Three ports of a sheet-steel oil tank need a strong G3/4 thread, and the wall is only 2.28 thick. 360 a year.

Two of the ports take a fitting from both sides: a strainer or a filter inside the tank, and a hose connection outside. The third takes a level switch from outside. Every fitting has a G3/4 stud 10 long and a 32 hexagon that tightens against the port's face. The two studs in one port mustn't touch, and oil flows straight through.

The port goes into a round hole in the wall, whose size is yours to set. It must sit square without a fixture. The oil is at or near zero pressure, but people will lean on the hoses. Painted outside with the tank.

I turn it from S235 bar, which welds well to the wall, as a stepped socket with one G3/4 thread right through.

The length follows from the studs: two of 10, plus 4 between them, makes 24. Of this, 8 goes through the wall and 16 stands outside.

The step between the two diameters does the locating. The inner part is 33 in diameter and drops into a 33.2 hole. The outer part is 38.1, and its shoulder lies flat on the sheet all round, which holds the boss square while it is welded.

The same 33 gives the inside fitting's 32 hexagon a face to tighten against. It leaves 3.3 of steel outside the thread there, and 5.8 in the outer part, where hoses pull.

The outer rim has a 0.5 chamfer. Everything is round, so no milling is needed.

The model, in FreeCAD:

```python
"""Large boss."""

import FreeCAD as App
import Part
from FreeCAD import Vector

G34 = (26.441, 1.814)
BIG_BOSS = (38.1, 33)
BOSS_L = 24
BOSS_IN = 8


def turned(outline):
    """Revolves an outline of (radius, height) about the Z axis."""
    points = [Vector(radius, 0, height) for radius, height in outline]
    face = Part.Face(Part.makePolygon(points + points[:1]))
    return face.revolve(Vector(0, 0, 0), Vector(0, 0, 1), 360)


boss = BIG_BOSS
thread = G34

r, pilot, top = boss[0] / 2, boss[1] / 2, BOSS_L - BOSS_IN
socket = turned([(thread[0] / 2, -BOSS_IN), (pilot, -BOSS_IN), (pilot, 0), (r, 0), (r, top - 0.5), (r - 0.5, top), (thread[0] / 2, top)])

result = socket
Part.show(result)
```
